Gear on a servo motor's shaft that drives one of a robot wrist's axes. Distances count from the motor's flange face.

- Motor shaft: 19 mm, from a shoulder at 4 mm to its end at 55 mm, with a 6 × 32 key in its middle and an M6 thread in its end. An end washer of 25 × 3 mm is at hand.
- Driven wheel: module 1.5, 46 teeth, from 49 to 63 mm, axis 69 mm away, ratio 1:1.
- The motor goes in with the gear already on it, through a 76 mm hole.
- 12 N m peak, up to 5,000 rpm, in semi-fluid grease.
- The teeth can't be ground after hardening.
- 300 a year.

Ratio and centre distance fix 46 teeth of module 1.5. They measure 72 mm over the tips, so the gear passes the 76 mm hole.

The driven wheel lies partly beyond the end of the motor's shaft. I therefore give the gear a long hub, 32 mm across, which seats on the shaft's shoulder at 4 mm and carries the teeth from 48 to 64 mm. They overlap the wheel by 1 mm each side, so small errors in depth cost no contact. The end washer clamps the whole piece against the shoulder.

At 12 N m the tooth force is 12 / 0.0345 = 350 N, some 41 MPa at the root over the 14 mm shared width. Tempered 42CrMo4 takes this without a hardened case. It is turned from bar already at 300 HB, broached and ground in the bore, then hobbed last in two passes, so no heat treatment distorts the teeth.

The model, in FreeCAD:

```python
"""Bend pinion."""

import math

import FreeCAD as App
import Part
from FreeCAD import Vector

LEAD_IN = 0.5
BACKLASH = 0.06  # off each tooth
SHAFT = 19
KEY_WIDTH, KEY_IN_HUB = 6, 2.8  # DIN 6885
MOTOR_SHOULDER = 4
MODULE, COUNT = 1.5, 46
GEARBOX_BACK = 78
WHEEL_BACK, WHEEL_FACE = 127, 14
HUB = 32

# Levels count from the motor's flange; the hub seats on the shaft's shoulder
START = WHEEL_BACK - GEARBOX_BACK - 1
END = WHEEL_BACK - GEARBOX_BACK + WHEEL_FACE + 1
Z = Vector(0, 0, 1)


def polar(radius, angle, level):
    return Vector(radius * math.cos(math.radians(angle)), radius * math.sin(math.radians(angle)), level)


def spun(outline):
    """A solid of revolution from its half section: (diameter, level)."""
    points = [Vector(d / 2, 0, level) for d, level in outline]
    return Part.Face(Part.makePolygon(points + points[:1])).revolve(Vector(0, 0, 0), Z, 360)


def flank(module, count, backlash=BACKLASH, over=0):
    """An involute flank of 20 degrees from root to tip: (radius, degrees from the tooth's middle)."""
    pitch = module * count / 2
    base, root, tip = pitch * math.cos(math.radians(20)), pitch - 1.25 * module, pitch + module + over

    def involute(radius):
        angle = math.acos(min(1, base / radius))
        return math.tan(angle) - angle

    half = (math.pi * module / 2 - backlash) / (2 * pitch) + involute(pitch)
    return [(radius, math.degrees(half - involute(radius))) for radius in (root + (tip - root) * k / 4 for k in range(5))]


def tooth_gap(module, count, level):
    """The gap that is centred on +x."""
    side = [(radius, 180 / count - angle) for radius, angle in flank(module, count, over=0.1 * max(module, 1))]
    left = [polar(r, a, level) for r, a in side]
    right = [polar(r, -a, level) for r, a in side]
    left_curve, right_curve = Part.BSplineCurve(), Part.BSplineCurve()
    left_curve.interpolate(left)
    right_curve.interpolate(right)
    return Part.Face(Part.Wire([
        left_curve.toShape(),
        Part.makeLine(left[-1], right[-1]),
        right_curve.toShape(),
        Part.makeLine(right[0], left[0]),
    ]))


def round_the_axis(gap, count):
    return [gap.rotated(Vector(0, 0, 0), Z, (k + 0.5) * 360 / count) for k in range(count)]


tip = MODULE * (COUNT + 2)
wheel = spun([
    (HUB - 2 * LEAD_IN, MOTOR_SHOULDER),
    (HUB, MOTOR_SHOULDER + LEAD_IN),
    (HUB, START),
    (tip - 2 * LEAD_IN, START),
    (tip, START + LEAD_IN),
    (tip, END - LEAD_IN),
    (tip - 2 * LEAD_IN, END),
    (SHAFT + 2 * LEAD_IN, END),
    (SHAFT, END - LEAD_IN),
    (SHAFT, MOTOR_SHOULDER + LEAD_IN),
    (SHAFT + 2 * LEAD_IN, MOTOR_SHOULDER),
])
# The seam lies in a gap and in the keyway, so that it splits no tooth
wheel.rotate(Vector(0, 0, 0), Z, 180 / COUNT)

gap = tooth_gap(MODULE, COUNT, START).extrude(Vector(0, 0, END - START))
wheel = wheel.cut(round_the_axis(gap, COUNT))

keyway = Part.makeBox(SHAFT / 2 + KEY_IN_HUB, KEY_WIDTH, END - MOTOR_SHOULDER, Vector(0, -KEY_WIDTH / 2, MOTOR_SHOULDER))
result = wheel.cut(keyway)
Part.show(result)
```
